A spraying drone needs a cover that keeps sun, spray and rinsing water off its central electronics while letting satellite signals through. Heights count from the plane of the six arm axes. The arms leave every 60° through rubber collars that measure 68 x 50 mm outside, with corners rounded by 8.5 mm and sides that bow out by 0.6 mm, centred on the axes, 197 to 205 mm from the centre. The deck inside reaches 194 mm along each arm, in tabs 81 mm wide; its tallest unit ends 53 mm up, centred 84 mm out. The lower frame plate ends 24.5 mm below the axes, and fixing points lie on it 158 mm out, midway between arms. The cover carries no load beyond airflow and handling. Production is 200 a year.

Satellite reception rules out metal, and 200 a year does not justify a large injection mould. I choose ASA, which withstands sunlight better than ABS, vacuum-formed over a raised tool with a nominal 1.7 mm wall.

The skirt leans in 3° so that the cover releases, and outside edges are rounded by 5 to 6 mm to limit thinning. Two small faces higher up, beside the crown at y = 130 mm, lean in 3° too; upright, they would drag on the tool for about 5 mm. Six bulges, 205 mm out at the rim, enclose the deck's tabs. The flats between them stand 15 mm outside the fixing points at the rim and give room to bond lugs inside. The domed crown rises to 86 mm, over the electronics.

The rim ends 37 mm below the axes, so water drips off 12.5 mm below the lower plate. Notches for the arms are routed from the rim after forming. They are 67.2 mm wide at the axes and end 24.6 mm up. Above the axes each notch follows its collar's outline, 0.4 mm inside it and with 8.1 mm corners, which squeezes the rubber all along that edge; square corners would stand 3.4 mm clear of the collars' round ones and let spray in. Below the axes the notches run straight down, so that the cover drops over the arms.

The model, in FreeCAD:

```python
"""Canopy."""

import math
import FreeCAD as App
import Part
from FreeCAD import Vector

ARMS = 6
ROOT_R = 125
ROOT_W = 62
ROOT_H = 44
ROOT_CORNER = 7
ROOT_CROWN = 0.6
COLLAR_T = 3
CANOPY_WALL, CANOPY_EDGE, CANOPY_DRAFT = 1.7, 5, 3
SKIRT_Z, SKIRT_FLAT, SHOULDER_Z, SHOULDER_LEAN = -37, 173, 31, 18
BOSS_R, BOSS_W, BOSS_Z = 205, 92, 34
WING_Z, WING_ARCH, WING_Y = 53, 900, 130
CROWN_Z, CROWN_DOME, CROWN_Y, CROWN_EDGE_Z, CROWN_FOOT = 86, 1200, -32, 75, 28
CROWN_SIDES = [(0, 332, 466, 34), (-159, 2, 285, 28), (159, 2, 285, 28), (-60, -45, 208, 14), (60, -45, 208, 14)]  # centre, radius at the edge, lean
NOTCH_W, NOTCH_Z = ROOT_W + 2 * COLLAR_T - 0.8, ROOT_H / 2 + COLLAR_T - 0.4
NOTCH_CORNER = ROOT_CORNER + COLLAR_T / 2 - 0.4  # like the width and height, 0.4 inside the collar
ORIGIN, UP = Vector(0, 0, 0), Vector(0, 0, 1)


def tan(degrees):
    return math.tan(math.radians(degrees))


def polar(radius, degrees):
    return radius * math.cos(math.radians(degrees)), radius * math.sin(math.radians(degrees))


def facing(bearing, rise):
    """A unit vector by its bearing from +x and its angle over the level."""
    level, up = polar(1, rise)
    return Vector(*polar(level, bearing), up)


def faceted(facets, inset):
    """The convex body behind a set of planes (point, outward normal), each moved in by inset."""
    part = Part.makeBox(1200, 1200, 1600, Vector(-600, -600, -800))
    for point, normal in facets:
        outside = Part.makeBox(4000, 4000, 4000, Vector(-2000, -2000, 0))
        outside.Placement = App.Placement(Vector(*point) - normal * inset, App.Rotation(UP, normal))
        part = part.cut(outside)
    return part


def mirrored(facets, flip):
    """The planes and their mirror images; flip is (-1, 1, 1) for x and (1, -1, 1) for y."""
    images = [tuple(Vector(*(a * b for a, b in zip(v, flip))) for v in facet) for facet in facets]
    return facets + [image for image, facet in zip(images, facets) if (image[1] - facet[1]).Length > 0.01]


BETWEEN_ARMS = [30 + 60 * k for k in range(ARMS)]


def softened(body, radius):
    """Rounds every edge of a body but those of its underside."""
    solid = body.Solids[0]
    low = min(v.Z for v in solid.Vertexes)
    return solid.makeFillet(radius, [e for e in solid.Edges if e.CenterOfMass.z > low + 0.01])


def canopy_body(inset, below=0):
    """The canopy as a solid, its faces moved in by inset and its skirt carried on downward by below."""
    edge, floor = CANOPY_EDGE - inset, ((0, 0, SKIRT_Z - below - inset), Vector(0, 0, -1))
    eaves = SKIRT_FLAT - (SHOULDER_Z - SKIRT_Z) * tan(CANOPY_DRAFT) - 3
    skirt = faceted([floor, ((0, 0, SHOULDER_Z), Vector(0, 0, 1))] + [((*polar(SKIRT_FLAT, a), SKIRT_Z), facing(a, CANOPY_DRAFT)) for a in BETWEEN_ARMS], inset)

    wing = [((0, 0, SHOULDER_Z - 4 - inset), Vector(0, 0, -1)), ((0, WING_Y, SHOULDER_Z), facing(90, CANOPY_DRAFT)), ((*polar(eaves, 30), SHOULDER_Z), facing(30, SHOULDER_LEAN))]
    wings = faceted(mirrored(mirrored(wing, (-1, 1, 1)), (1, -1, 1)), inset)
    wings = wings.common(Part.makeCylinder(WING_ARCH - inset, 600, Vector(300, 0, WING_Z - WING_ARCH), Vector(-1, 0, 0)))

    boss = mirrored([((BOSS_R, 0, SKIRT_Z), facing(0, CANOPY_DRAFT)), ((0, BOSS_W / 2, SKIRT_Z), facing(90, CANOPY_DRAFT))], (1, -1, 1))
    boss = faceted(boss + [floor, ((0, 0, BOSS_Z), Vector(0, 0, 1)), ((ROOT_R, 0, 0), Vector(-1, 0, 0))], inset)
    boss = softened(boss, edge + 1)

    crown = Part.makeCylinder(250, 100, Vector(0, CROWN_Y, CROWN_FOOT))
    crown = crown.common(Part.makeSphere(CROWN_DOME - inset, Vector(0, CROWN_Y, CROWN_Z - CROWN_DOME), Vector(-1, 0, 0)))
    for x, y, radius, lean in CROWN_SIDES:
        radius -= inset / polar(1, lean)[0]
        cone = Part.makeCone(radius + CROWN_EDGE_Z * tan(lean), radius + (CROWN_EDGE_Z - 100) * tan(lean), 100)
        cone.Placement = App.Placement(Vector(x, y, 0), App.Rotation(UP, math.degrees(math.atan2(y, x))))
        crown = crown.common(cone)

    body = softened(skirt, edge).fuse(softened(wings, edge))
    for k in range(ARMS):
        body = body.fuse(boss.rotated(ORIGIN, UP, 60 * k))
    return body.fuse(softened(crown, edge)).removeSplitter()


# the notch follows the collar's outline above the axes, and runs straight down from there
side = NOTCH_W / 2
corner_y, corner_z = side - ROOT_CROWN - NOTCH_CORNER, NOTCH_Z - NOTCH_CORNER  # centre of the rounded corner
across, up = polar(NOTCH_CORNER, 45)


def at(y, z):
    return Vector(BOSS_R - 12, y, z)


def flank(s):
    """The crowned side and the rounded corner of the notch, from the axes upward; s is 1 or -1."""
    return [
        Part.Arc(at(s * side, 0), at(s * (side - ROOT_CROWN / 4), corner_z / 2), at(s * (side - ROOT_CROWN), corner_z)).toShape(),
        Part.Arc(at(s * (side - ROOT_CROWN), corner_z), at(s * (corner_y + across), corner_z + up), at(s * corner_y, NOTCH_Z)).toShape(),
    ]


outline = Part.makePolygon([at(side, 0), at(side, 2 * SKIRT_Z), at(-side, 2 * SKIRT_Z), at(-side, 0)]).Edges
outline += flank(-1)
outline.append(Part.LineSegment(at(-corner_y, NOTCH_Z), at(corner_y, NOTCH_Z)).toShape())
outline += reversed(flank(1))
notch = Part.Face(Part.Wire(outline)).extrude(Vector(20, 0, 0))


canopy = canopy_body(0).cut(canopy_body(CANOPY_WALL, 5))
for k in range(ARMS):
    canopy = canopy.cut(notch.rotated(ORIGIN, UP, 60 * k))

result = canopy.removeSplitter()
Part.show(result)
```
